Near the foot of a drone's landing leg, a level tube branches off to the next leg and carries the pump and the spraying boom. We need the joint between the two: four a drone, 800 a year.

The leg is a 16 mm tube that runs straight through. The branch is a 12 mm tube, square to the leg, and its end stops 10 mm from the leg's axis. Each tube has a 3.4 mm cross hole for an M3 bolt, square to both tubes: one on the leg's axis, one 22 mm out along the branch.

In a hard landing, with a push on the boom's end, the branch presses about 35 N down on the joint. It must come apart for repair, and it is splashed with spray liquid.

35 N is little, so handling and machining set the walls. I mill the tee from aluminium 6061-T6 in three set-ups and anodise it. Welding the tubes would be lighter, but a bent leg could then not be changed alone.

The leg's sleeve is 20 mm across and 24 long, with a 16.15 mm bore. The branch's boss is 16 mm across and reaches 32 mm from the leg's axis, which gives the 12 mm tube a 22 mm deep socket. Both leave 1.9 mm of wall. The socket's floor, 10 mm from the axis, stops the tube before it can touch the leg.

Flats 15 mm apart on the boss seat the branch bolt's head and nut, and leave 1.4 mm of wall there. A rectangular block joins boss and sleeve. All mouths have a 0.5 mm lead-in.

The model, in CadQuery:

```python
"""Cross tee. It is drawn lying down: the leg runs along X and the branch rises along Z, from the origin where their axes meet."""

import cadquery as cq

M3_CLEAR = 3.4
LEAD_IN = 0.5
BOND = 0.15  # play of a drawn tube in its socket; here bolts hold the tubes, without glue
LEG_D = 16
ROD_D = 12
CROSS_TEE = dict(run=LEG_D, sleeve=20, long=24, branch=ROD_D, boss=16, flats=15, high=32, floor=10, bolt=22)
UP = (True, True, False)


def sleeve_outline(d, flats):
    """A round sleeve with a flat on each side for its cross bolt."""
    return cq.Sketch().circle(d / 2).rect(d, flats, mode="i")


def tube_seat(d, deep, play=BOND):
    """A tube's socket with its lead-in, sunk from z = 0."""
    r = (d + play) / 2
    return (
        cq.Workplane("XZ")
        .polyline([(0, 0), (r + LEAD_IN, 0), (r, -LEAD_IN), (r, -deep), (0, -deep)])
        .close()
        .revolve(360, (0, 0, 0), (0, 1, 0))
    )


t = CROSS_TEE

shoulder = t["sleeve"] / 2 + 1
boss = (
    cq.Workplane("XY", origin=(0, 0, shoulder))
    .placeSketch(sleeve_outline(t["boss"], t["flats"]))
    .extrude(t["high"] - shoulder)
)
bore = cq.Workplane("YZ").circle((t["run"] + BOND) / 2).extrude(t["long"] / 2, both=True)
bolts = (
    cq.Workplane("XZ")
    .pushPoints([(0, 0), (0, t["bolt"])])
    .circle(M3_CLEAR / 2)
    .extrude(t["sleeve"], both=True)
)

fitting = (
    cq.Workplane("YZ")
    .circle(t["sleeve"] / 2)
    .extrude(t["long"] / 2, both=True)
    .union(cq.Workplane("XY").box(t["boss"] + 1, t["sleeve"], shoulder, centered=UP))
    .union(boss)
    .cut(bore)
    .faces("<X or >X")
    .edges(cq.selectors.RadiusNthSelector(0))
    .chamfer(LEAD_IN)
    .cut(tube_seat(t["branch"], t["high"] - t["floor"]).translate((0, 0, t["high"])))
    .cut(bolts)
)

result = fitting
```
